- Carries one driven wheel of a 535 kg mobile robot, and lets it follow the floor.
- Datum: pivot axis, 100 above the ground. The wheel axis is 330 behind it at the same height.
- Pivot: a tube of 45 outside diameter passes through the arm and is fixed to it.
- Wheel drive: a reducer with a 90 spigot, 18 long, and six M6 threads on a 106 circle. Its face and the wheel's hub are 33 apart, and the arm and its screw heads fit between.
- A spring seat is fixed to the outer side, 170 behind the pivot.
- The floor plate's edge, 200 behind the pivot and 60 below it, stops the arm when the wheel hangs about 10 low.
- Load: 1,090 N up at the wheel, whose middle is about 50 outside the arm; drive torque up to 100 N m.
- Made 600 times a year, for indoor use.

A flat plate suits this job, because everything bolts or welds to its faces. It is 15 thick S235, laser cut; the screw holes are then drilled in a jig.

The outline is two arcs joined by tangents. The radius of 34 at the pivot leaves 11 of metal round the 45.3 hole for the tube. The radius of 66 at the wheel leaves nearly 10 outside the six 6.6 holes. The reducer's spigot sits in a 90.3 hole.

The tapered lower edge passes the floor plate's edge by about 6 when level. It lands there after 1.8° of droop, so the arm needs no separate stop.

At the spring seat the plate is 101 high. The wheel's 1,090 N × 160 = 174 N m and the drive's 100 N m together bend it with 11 MPa, and the offset wheel's 55 N m twists it with about 8 MPa. Thickness 15 plus a 6 screw head leaves 12 to the hub.

The part in CadQuery (millimetres):

```python
"""Swing arm."""

import math
import cadquery as cq

CLEAR = {3: 3.4, 4: 4.5, 5: 5.5, 6: 6.6, 8: 9, 10: 11, 12: 13.5}  # ISO 273 medium
REDUCER_BOLTS = 106  # bolt circle, six M6
PIVOT_X = -330
SWING_T, SWING_ENDS = 15, (34, 66)  # the arm's radii at the pivot and at the wheel
BOSS_D = 45
WHEEL_DRIVE = dict(pilot=90, circle=REDUCER_BOLTS, m=6, bolts=6)

lean = math.asin((SWING_ENDS[1] - SWING_ENDS[0]) / -PIVOT_X)
(x0, z0), (x1, z1) = [(x - r * math.sin(lean), r * math.cos(lean)) for x, r in zip((0, -PIVOT_X), SWING_ENDS)]

part = (
    cq.Workplane("XZ")
    .moveTo(x0, z0)
    .lineTo(x1, z1)
    .threePointArc((-PIVOT_X + SWING_ENDS[1], 0), (x1, -z1))
    .lineTo(x0, -z0)
    .threePointArc((-SWING_ENDS[0], 0), (x0, z0))
    .close()
    .moveTo(0, 0)
    .circle(BOSS_D / 2 + 0.15)
    .moveTo(-PIVOT_X, 0)
    .circle(WHEEL_DRIVE["pilot"] / 2 + 0.15)
    .extrude(SWING_T / 2, both=True)
)

holes = (
    cq.Workplane("XZ", origin=(-PIVOT_X, 0, 0))
    .polarArray(WHEEL_DRIVE["circle"] / 2, 0, 360, WHEEL_DRIVE["bolts"])
    .circle(CLEAR[WHEEL_DRIVE["m"]] / 2)
    .extrude(SWING_T, both=True)
)

result = part.cut(holes)
```
